- Conductor in the middle of a resin bushing. It takes 1250 A through a switchgear tank's wall to a cable plug.
- Datum: the bushing's seat on the tank, positive toward the cable.
- Resin is cast round it from -170 to 199 mm. At the cable end this forms the outer cone C of EN 50181, only 46 mm thick at its tip.
- The plug bears on the end at 199 mm and screws in an M16 stud, 25 mm deep.
- In the tank a flat copper bar bears on the end at -218 mm. Its M16 bolt reaches 22 mm in.
- Short circuit: 25 kA for 4 s.
- Nitrogen at 0.2 bar on one side, air on the other: no gas may pass along or through the part.
- Six in each switchgear, 1,200 a year.

Copper ETP for the current, and a plain cylinder for the resin. At 32 mm diameter the section is 804 mm², so 1250 A make 1.6 A/mm². Round the threads 603 mm² remain, with 2.1 A/mm². The cone's tip still has (46 - 32) / 2 = 7 mm of resin round the rod.

There is no shoulder or groove along its length: an edge inside the resin would concentrate both the electric field and the stress of shrinkage.

The rod is cut from round bar, faced to 417 mm and tapped on the lathe. That length puts one end flush with the cone's tip and leaves 48 mm bare in the tank, up to the bar.

Both M16 threads are 29 mm deep, more than stud and bolt use, so neither bottoms before its joint is tight. They are blind. About 340 mm of solid copper lie between the drilled ends, and no gas can leak through the middle.

Silver plating keeps the resistance of the two end faces low. Under the resin it would do harm: resin bonds poorly to smooth silver, and gas could creep along the rod. So the plated rod is blasted from -170 to 199 mm until only rough copper shows, and degreased before the resin is cast. Meanwhile a 32 mm disc, screwed onto each end, saves the silver of its face and keeps grit out of the thread.

The model, in build123d:

```python
"""Cable bushing rod."""

from functools import cache
from build123d import *

UP = (0, 0, 1)
DOWN = (0, 0, -1)
CUT = Mode.SUBTRACT
COARSE_PITCH = {3: 0.5, 4: 0.7, 5: 0.8, 6: 1, 8: 1.25, 10: 1.5, 12: 1.75, 16: 2}
DRILL_POINT = 0.3  # the height of a 118 degree point, in diameters
TANK_Y0 = 450
TANK_Y1 = 1250
TANK_Y = (TANK_Y0 + TANK_Y1) / 2
FLANGE = 12
PLATE_BACK = TANK_Y0 - FLANGE
POLE_PITCH = 210
PHASES = {"A": -POLE_PITCH, "B": 0, "C": POLE_PITCH}
BAR_T = 10
PALM = 12
BUS_Y = {phase: TANK_Y + x for phase, x in PHASES.items()}  # the axes of the sockets that lead each phase through the tank's sides, from front to back
LAP_Y = {phase: y + PALM / 2 + BAR_T for phase, y in BUS_Y.items()}  # the busbars' rear faces; the front of the bar on this rod is level with phase A's
CONE_FOOT, CONE_L, CABLE_ROD_D = 109, 90, 32  # outer cone C of EN 50181, from the bushing's seat
BAR_THREAD = 29  # the depth of every M16 terminal


def prism(sketch, z0, z1, plane=Plane.XY, mode=Mode.ADD):
    """A sketch extruded from z0 to z1 along the plane's normal."""
    extrude(plane.offset(z0) * sketch, amount=z1 - z0, dir=plane.z_dir, mode=mode)


def circles(d, points=((0, 0),)):
    with BuildSketch() as sketch:
        with Locations(*points):
            Circle(d / 2)
    return sketch.sketch


def outline(*corners):
    """A polygon of (u, v), or (u, v, radius) where the corner is round."""
    with BuildSketch() as sketch:
        with BuildLine():
            Polyline(*[c[:2] for c in corners], close=True)
        make_face()
        for u, v, radius in (c for c in corners if any(c[2:])):
            fillet(sketch.vertices().sort_by_distance((u, v, 0))[0], radius)
    return sketch.sketch


def rod(d, z0, z1, points=((0, 0),), plane=Plane.XY):
    prism(circles(d, points), z0, z1, plane)


def core_size(d, pitch=None):
    """The tap drill, to the next tenth."""
    return round(d - (pitch or COARSE_PITCH[d]), 1)


def blind_hole(at, way, *lengths):
    """Drilled from a point along a way: (diameter, depth) for each step, and the drill's point under the last."""
    corners, depth = [(0, 0)], 0
    for d, end in lengths:
        corners, depth = corners + [(d / 2, depth), (d / 2, end)], end
    section = Plane(at, z_dir=way).location * (Plane.XZ * outline(*corners, (0, depth + DRILL_POINT * d)))
    revolve(section, Axis(at, way), mode=CUT)


def blind_thread(d, depth, at, way, pitch=None):
    """Tapped so deep, and drilled two pitches deeper."""
    blind_hole(at, way, (d, depth), (core_size(d, pitch), depth + 2 * (pitch or COARSE_PITCH[d])))


def bushing_rod(d, z0, z1):
    with BuildPart() as conductor:
        rod(d, z0, z1)
        blind_thread(16, BAR_THREAD, (0, 0, z0), UP)
        blind_thread(16, BAR_THREAD, (0, 0, z1), DOWN)
    return conductor.part


@cache
def make_cable_bushing_rod():
    """Silver-plated all over, then blasted to rough copper from -170 to 199, where the resin must bond."""
    return bushing_rod(CABLE_ROD_D, PLATE_BACK - LAP_Y["A"], CONE_FOOT + CONE_L)


result = make_cable_bushing_rod()
```
